- Leads the heat of three voltage regulators, about 7 W in all at full load, 5 W of it from the 5 V one, to the side wall of a vented case in a room at up to 35 °C. x counts from the case's centre, y from the middle regulator, z from the underside.
- Regulators: insulated, backs at x 154, M3 screws at y −24/0/24, z 33.1. They are soldered to a board whose top lies at z 11.6.
- Wall: aluminium, inner face at x 214, M4 screws from outside at (y, z) = (±34, 40.5/70.5). Its top flange is open for y ±41.
- Cover underside: z 83.5.
- A nut driver, 8 mm across, must pass along y to nuts at x 205, z 14, 50 and 64.
- 100 a year.

The regulators stand 60 mm from the wall, and the nut driver needs the space between. So the sink is a saddle: one leg against the regulators, a bridge under the cover, and a shorter leg on the wall. The driver passes lengthwise beneath the bridge.

It is 2 mm 5052-H32, laser cut with two bends, and 80 mm long, which drops through the flange's opening with 1 mm to spare at each end. The bridge's top lies at z 82.7, 0.8 under the cover. The long leg ends at z 15, 3.4 above the board.

Heat travels about 130 mm through 80 x 2 mm of metal: 0.13 / (138 x 0.00016) = 6 K/W. The transformer's 14 and 28 V give about 17.8 and 37.6 V once rectified, so the 5, 12 and 30 V regulators turn 12.8 x 0.4 + 5.8 x 0.1 + 7.6 x 0.18 = 7 W into heat. At 7 W the sheet's drop is 42 K, less what the sheet gives to the air. The chip of the 5 V regulator stands another 5 W x 5 K/W = 25 K above its back: 35 + 42 + 25 = 102 °C. That leaves 23 K below its limit of 125 °C for the joints, the uneven spread of the heat and the wall's own rise; to be tested at full load.

Holes of 4.2 mm take pressed-in M3 nuts, so the regulators' screws are driven from one side. The wall's M4 screws pass through 4.5 mm holes into loose thin nuts, ISO 4035, on toothed washers. Pressed-in M4 nuts need about 7 mm to the sheet's ends and would have only 6 here; the edge would bulge and they would hold less well. The price is a 7 mm spanner, slid in along the wall from an open end of the saddle, to hold each nut; the far pair goes on first.

Washer and nut stand 0.5 + 2.2 = 2.7 mm off the leg, to x 209.3, and the nut driver reaches x 209. The screws are M4x8; their tips reach x 208, but the upper ones stay above z 68.5 and the lower ones below z 42.5, clear of the driver's z 46 to 68.

The part in FreeCAD (millimetres):

```python
"""Heat sink. A saddle: the short leg lies on the right wall, the long one carries the regulators."""

import math

import FreeCAD as App
import Part
from FreeCAD import Vector

T = 2
BEND = 2 * T
HALF_W = 216
HEIGHT = 83.5
SINK_NOTCH = (30, 112)
SINK_SCREWS = [(y, z) for y in (37, 105) for z in (40.5, 70.5)]
SHANK_M3 = 4.2
CLEAR_M4 = 4.5  # for loose nuts; the sheet's ends are too near for clinch nuts
BOARD_T = 1.6
BOARD_Z = 10
SINK_Y, SINK_L, SINK_X, SINK_TOP, SINK_FEET = sum(SINK_NOTCH) / 2, 80, 154, HEIGHT - 0.8, (33, 15)
REGULATOR_BACK = 3.1
REGULATOR_LIFT = 9
REGULATOR_HOLE = REGULATOR_LIFT + 12.5
REGULATORS = [(SINK_X - REGULATOR_BACK, SINK_Y + 24 * i) for i in (-1, 0, 1)]
REGULATOR_Z = BOARD_Z + BOARD_T + REGULATOR_HOLE
X = Vector(1, 0, 0)
Z = Vector(0, 0, 1)


def fold(root, out, up, width, height, t=T):
    """A square bend and its leg: it leaves the sheet's outer face at root along out, and rises along up."""
    side = out.cross(up)
    start = root - side * (width / 2)

    def at(a, b):
        return start + out * a + up * b

    s = math.sqrt(0.5)
    leg = Part.makePolygon([at(2 * t, 2 * t), at(2 * t, height), at(t, height), at(t, 2 * t)])
    inner = Part.Arc(at(t, 2 * t), at(t * s, 2 * t - t * s), at(0, t)).toShape()
    end = Part.LineSegment(at(0, t), at(0, 0)).toShape()
    outer = Part.Arc(at(0, 0), at(2 * t * s, 2 * t - 2 * t * s), at(2 * t, 2 * t)).toShape()
    return Part.Face(Part.Wire(leg.Edges + [inner, end, outer])).extrude(side * width)


wall = HALF_W - T
sheet = Part.makeBox(wall - SINK_X - 2 * BEND, SINK_L, T, Vector(SINK_X + BEND, -SINK_L / 2, SINK_TOP - T))
p = sheet.multiFuse([
    fold(Vector(wall - BEND, 0, SINK_TOP), X, -Z, SINK_L, SINK_TOP - SINK_FEET[0]),
    fold(Vector(SINK_X + BEND, 0, SINK_TOP), -X, -Z, SINK_L, SINK_TOP - SINK_FEET[1]),
]).removeSplitter()
for y, z in SINK_SCREWS:
    p = p.cut(Part.makeCylinder(CLEAR_M4 / 2, 4 * T, Vector(wall - 2 * T, y - SINK_Y, z), X))
for _, y in REGULATORS:
    p = p.cut(Part.makeCylinder(SHANK_M3 / 2, 4 * T, Vector(SINK_X - 2 * T, y - SINK_Y, REGULATOR_Z), X))

result = p
Part.show(result)
```
